This part closes the front end of a drone's sheet-metal battery box and carries two 40 mm fans of 28 g and a 10 g status lamp on its outside, where spray mist reaches it; 50 are needed a year. Measured from the middle of the box's front edge on its inside floor, the fans centre 44 mm to each side and 47 mm up, with screw holes on a 32 mm square, and the lamp's lead passes through a 10 mm grommet hole 77 mm up. M3 screws come up through the floor and down through the frame plate 89 mm above it, both 50 mm to each side and 8.5 mm back; the floor is flat over 183 mm of width, and the box's upper flanges begin 18 mm back.

Screws arrive from above and below where no hand can hold a nut, so the panel is a channel with a flange at each end of its height. It is laser cut from 1 mm 5052, which bends without cracking, and folded twice on the brake.

The web is 89 mm high and fills the space between floor and frame plate. The width of 182.8 mm keeps the lower flange on the flat of the floor, clear of the box's bends. The flanges run 16 mm back and stop 2 mm short of the box's own. Each has two 4.2 mm holes for M3 clinch nuts.

The fan openings are 37 mm, nearly the full width of the fan. Two screws on a diagonal hold each light fan, so there are four 3.4 mm holes and not eight. The lamp's lead has its 10 mm hole on the centre line.

The part in CadQuery (millimetres):

```python
"""Front panel. A channel that closes the box's front end, with clinch nut holes in its flanges.

The origin is the middle of the box, on the underside of its floor: 133 mm behind the front edge and 1 mm below the inside floor. The front faces -Y.
"""

import cadquery as cq

CLEAR = {3: 3.4, 4: 4.5, 5: 5.5, 6: 6.6}
CLINCH_HOLE = 4.2
LEAD_HOLE = 10
BOX_W = 188
BOX_L = 266
BOX_H = 90
BOX_T = 1
BOX_R = 1.5
BOX_FLANGE = 16
PANEL_SCREW = (50, 124.5)
PANEL_W = BOX_W - 2 * (BOX_T + BOX_R) - 0.2
FAN_AT = (44, 48)
FAN_HOLES = 16
FAN_BORE = 37
LAMP_LEAD_Z = 78

PANEL_SCREW_SPOTS = [(side * PANEL_SCREW[0], -PANEL_SCREW[1]) for side in (-1, 1)]
FAN_SCREW_SPOTS = [(side * FAN_AT[0] + s * FAN_HOLES, FAN_AT[1] + s * FAN_HOLES) for side in (-1, 1) for s in (-1, 1)]

inside = (
    cq.Workplane("XY", origin=(0, BOX_T - BOX_L / 2, 2 * BOX_T))
    .box(PANEL_W, BOX_FLANGE - BOX_T, BOX_H - 3 * BOX_T, centered=(True, False, False))
    .edges("|X and <Y")
    .fillet(BOX_R)
)
panel = (
    cq.Workplane("XY", origin=(0, -BOX_L / 2, BOX_T))
    .box(PANEL_W, BOX_FLANGE, BOX_H - BOX_T, centered=(True, False, False))
    .edges("|X and <Y")
    .fillet(BOX_R + BOX_T)
    .cut(inside)
)

front = cq.Workplane("XZ", origin=(0, -BOX_L / 2, 0))
for d, spots in ((FAN_BORE, [(-FAN_AT[0], FAN_AT[1]), FAN_AT]), (CLEAR[3], FAN_SCREW_SPOTS), (LEAD_HOLE, [(0, LAMP_LEAD_Z)])):
    panel = panel.cut(front.pushPoints(spots).circle(d / 2).extrude(-BOX_T))

panel = panel.cut(cq.Workplane("XY").pushPoints(PANEL_SCREW_SPOTS).circle(CLINCH_HOLE / 2).extrude(BOX_H))

result = panel
```
